Under a circuit board that carries 48 V DC, cropped solder leads end 2.2 mm above the bare steel floor of a case, and a loose strand or a bent lead must not reach that floor. From the middle of the floor's rear edge (mm, forwards, and sideways to the right as seen from the front), the flat floor is 90.9 wide, six standoffs of 4.2 diameter rise from it at ±40 sideways and 6 forwards, ±40 and 94, and −40 and 170 with 18 and 170, and two slots that must stay open for snap arms, 7.6 wide at −36.3 and 36.6 sideways, begin at 176.1; the arms lie on the floor from there to the front. The floor runs on to 185.2, but ahead of 176 it ends at 44.8 on the right. Live leads of the front sockets stand as far forwards as 180.5; the board itself overhangs the floor's rear edge by 1. Plastics have to be V-0, the air inside is warm and dry, and 50,000 are needed a year.

Film is enough here, since it only has to stop contact: PC V0, 0.25 mm thick, leaves 1.95 of air under the leads. It is self-adhesive, so it needs no fastener and cannot creep up into the leads.

The sheet is 90.8 wide, 0.05 inside the flat of the floor on each side. The play in its holes can carry an edge 0.15 onto the bend, but on that 0.8 radius it rises only 0.01, too little to peel it. It runs 2 mm past the floor's rear edge, which covers that cut edge below the end of the board.

A film that stopped behind the snap slots, at 175.5, would leave sixteen live leads ahead of it, by up to 5 mm, with only the 2.2 of air, and nine of them over bare steel. So it runs on forwards to 184, 3.5 past the foremost lead, and lies under those nine; the other seven stand over the plastic snap arms. In that part it reaches 44.4 to each side, 0.4 inside the floor's edge on the right. A notch round each arm is open to the front and reaches back to 175.5, 0.6 behind the slot. It is 8 wide, so 0.2 of steel stays bare on each side of a slot, 0.4 at the end of the film's play; a narrower notch could let the film creep over the slot.

Six holes of 4.6 drop over the standoffs with 0.2 of play all round and locate the film as it is laid, without a jig. A steel-rule die cuts outline and holes in one stroke. The corners have a 2 mm radius, which suits the bent rule and lifts less easily than a sharp corner; those at the front have 1.5, since the strip outside the right arm is only 3.8 wide. The inner corners are left sharp, where two rules butt.

CAD program (FreeCAD, mm):

```python
"""Insulator, lying on the floor at z = 0.

The middle of the floor's rear edge is at (0, 194, 0); y runs to the rear, x to the right as seen from the front.
"""

import FreeCAD as App
import Part
from FreeCAD import Vector

FLOOR_END = 194
STANDOFF_D = 4.2
CLINCH_EDGE = 6
PLAY = 0.2
BOARD_SCREWS = [(-40, 24), (18, 24)] + [(x, y) for y in (100, FLOOR_END - CLINCH_EDGE) for x in (-40, 40)]
FILM_T, FILM_W, FILM_Y, FILM_R = 0.25, 90.8, 18.5, 2
FRONT_Y, FRONT_W, FRONT_R = 10, 88.8, 1.5  # the part under the front sockets' leads
SNAP_XS, NOTCH_W = (-36.3, 36.6), 8  # notches round the snap arms


def upright_edges(shape):
    return [e for e in shape.Edges if e.BoundBox.ZLength > FILM_T / 2]


film = Part.makeBox(FILM_W, FLOOR_END + 2 - FILM_Y, FILM_T, Vector(-FILM_W / 2, FILM_Y, 0))
film = film.makeFillet(FILM_R, upright_edges(film))

# Front part, with its notches open to the front
front = Part.makeBox(FRONT_W, FILM_Y + FILM_R - FRONT_Y, FILM_T, Vector(-FRONT_W / 2, FRONT_Y, 0))
notches = [
    Part.makeBox(NOTCH_W, FILM_Y - FRONT_Y, FILM_T, Vector(x - NOTCH_W / 2, FRONT_Y, 0))
    for x in SNAP_XS
]
film = film.fuse(front).cut(notches).removeSplitter()
film = film.makeFillet(
    FRONT_R, [e for e in upright_edges(film) if e.CenterOfMass.y < FRONT_Y + 0.01]
)

holes = [
    Part.makeCylinder(STANDOFF_D / 2 + PLAY, FILM_T, Vector(x, y, 0))
    for x, y in BOARD_SCREWS
]
film = film.cut(holes)

result = film
Part.show(result)
```
